We need a coupling piece between a servo's disc horn and the plastic ear of a robot's arm fork. It must pass 10 N m, the servo's stall torque, in both directions.

Datum: the horn's face and axis. The horn is 20 mm across, with four M3 threads, 2.5 deep, on a 14 mm circle at 45° to the arm. Its centre screw has a 5.4 mm head and must stay within reach.

The ear is printed PETG and slides on from the side, along the arm, once the coupling is on the horn. Four M3 screws then come in through the ear on a 16 mm circle, in line with and square to the arm. The ear can spare 3.3 mm of depth for the coupling.

The same piece goes on the free-turning disc opposite, which has the horn's threads. Each robot takes eight, so 40 a year.

Four screws in plastic would take 10 N m on small spots, so I let the outline carry it. The plate is a key, 36 mm along the arm and 22 across, that slides into a channel in the ear. With 3 mm corner radii, 30 mm of each flank is straight: 6 × 10,000 / (3 × 30²) = 22 MPa at stall, about half of what PETG yields at.

It is 3 mm aluminium 6061. That fits the depth, takes M3 threads and sinks the countersunk heads of the horn screws, which are 1.9 mm high, so the ear can slide over them. The horn screws sit at 45° and the ear's threads at 0°, which leaves about 0.9 mm between countersink and thread. A 5.5 mm centre hole gives access to the horn's own screw.

The laser cuts the outline; the holes are drilled in a jig, which keeps both patterns true to each other. Tumbling breaks the edges before anodising.

CAD program (FreeCAD, mm):

```python
"""Key plate. z = 0 lies on a horn or idler, to which four countersunk screws clamp it; the fork's ear is screwed to its four threads."""

import math
import FreeCAD as App
import Part
from FreeCAD import Vector

HORN_CIRCLE = 14
HORN_SCREW_HOLE = 3.2
EAR_CIRCLE = 16
KEY_PLATE = (36, 22, 3)
KEY_PLATE_R = 3
KEY_HOLE = 5.5
HEADS = {"ISO4762": {3: (5.5, 3)}, "ISO7380": {3: (5.7, 1.65), 4: (7.6, 2.2), 5: (9.5, 2.75)}, "ISO10642": {3: (6.72, 1.86), 5: (11.2, 3.1)},
         "ISO7045": {2: (4, 1.6)}, "TAPPING": {1.7: (3.2, 1.4), 2.2: (4.2, 1.8), 3.5: (6.6, 2.9)}}


def on_circle(d, count=4, start=45):
    return [(d / 2 * math.cos(a := math.radians(start + 360 * k / count)), d / 2 * math.sin(a)) for k in range(count)]


length, width, t = KEY_PLATE
plate = Part.makeBox(length, width, t, Vector(-length / 2, -width / 2, 0))
plate = plate.makeFillet(KEY_PLATE_R, [e for e in plate.Edges if abs(e.Length - t) < 1e-6])

holes = [Part.makeCylinder(KEY_HOLE / 2, t)]
head_r = HEADS["ISO10642"][3][0] / 2
for x, y in on_circle(HORN_CIRCLE):
    holes.append(Part.makeCylinder(HORN_SCREW_HOLE / 2, t, Vector(x, y, 0)))
    # a 90 degree countersink is as deep as its radius
    holes.append(Part.makeCone(0, head_r, head_r, Vector(x, y, t - head_r)))
for x, y in on_circle(EAR_CIRCLE, start=0):
    holes.append(Part.makeCylinder(3 / 2, t, Vector(x, y, 0)))  # M3

for hole in holes:
    plate = plate.cut(hole)

result = plate
Part.show(result)
```
